This part joins a guide post to the machined plate that it stands on, and sets the post square.

Datum: the lift's axis, with z = 0 on the machined plate. The post stands on the +y side.

- The post is a steel channel, 180 wide along x. Its 6 mm web lies from y = 127.6 to 133.6, its flanges reach y = 171.6, and its lower end is at z = 12. The guide rail's seat, 44 wide, runs down the middle of the web's front face. A stop block 40 wide is screwed onto it, with its underside at z = 16.
- The plate below has M10 threads at x = ±25 and ±62, and 8 mm dowel holes at x = ±76, all at y = 153.
- The post must come back to the same place after removal, and stand square to within what a guide rail allows.
- A tilting load of 840 Nm is shared by two posts, 306 apart between screw lines. Sideways it lifts one with 2.7 kN; lengthwise each takes 420 Nm.
- Room: y from 115 to 175.
- 600 a year.

2.7 kN over four screws is only 0.7 kN each, and 420 Nm lengthwise pulls the end screw with about 1.5 kN, so stiffness and squareness decide the shape. The foot is S235 flat bar 50 x 15, sawn 180 long and welded under the channel; facing then brings it to 12.

The screw line lies 19.4 mm behind the web. If the web alone carried the pull, the bar would bend with 2,700 x 19.4 = 52 Nm, or 12 MPa over 180 x 12.

The bar reaches 6 mm past the web's front face, which leaves a ledge for the weld. The weld leaves out the middle 50 mm, because the stop block sits only 4 mm above the ledge there. At the back it ends flush with the flanges.

Welding pulls the foot out of square. It is therefore faced, drilled and reamed afterwards, on the welded post, square to the rail's seat. The four screw holes are 11 mm and only clamp. Two reamed 8 mm holes, 152 mm apart, locate; they lie 4 mm from the flanges.

The part in CadQuery (millimetres):

```python
"""Upright foot. Faced and drilled on the welded upright, square to the rail's seat."""

import cadquery as cq

CLEAR = {3: 3.4, 4: 4.5, 5: 5.5, 6: 6.6, 8: 9, 10: 11}
MAST_FOOT = (180, 50, 12)
MAST_PINS = [(x, 153) for x in (-76, 76)]
COLUMN = 160
BLOCK_PAD = (90, 12, 240)
GUIDE_HIGH = 36
RAIL_Y = COLUMN / 2 + BLOCK_PAD[1] + GUIDE_HIGH
UPRIGHT = (180, 44, 6)
RAIL_SEAT = (44, 0.4)
UPRIGHT_Y = RAIL_Y - RAIL_SEAT[1]
MAST_SCREWS = [(x, 153) for x in (-62, -25, 25, 62)]

long, wide, thick = MAST_FOOT
result = (
    cq.Workplane("XY", origin=(0, UPRIGHT_Y + UPRIGHT[1] - wide / 2, 0))
    .box(long, wide, thick, centered=(True, True, False))
    .faces(">Z")
    .workplane(origin=(0, 0, thick))
    .pushPoints(MAST_SCREWS)
    .hole(CLEAR[10])
    .pushPoints(MAST_PINS)
    .hole(8)
)
```
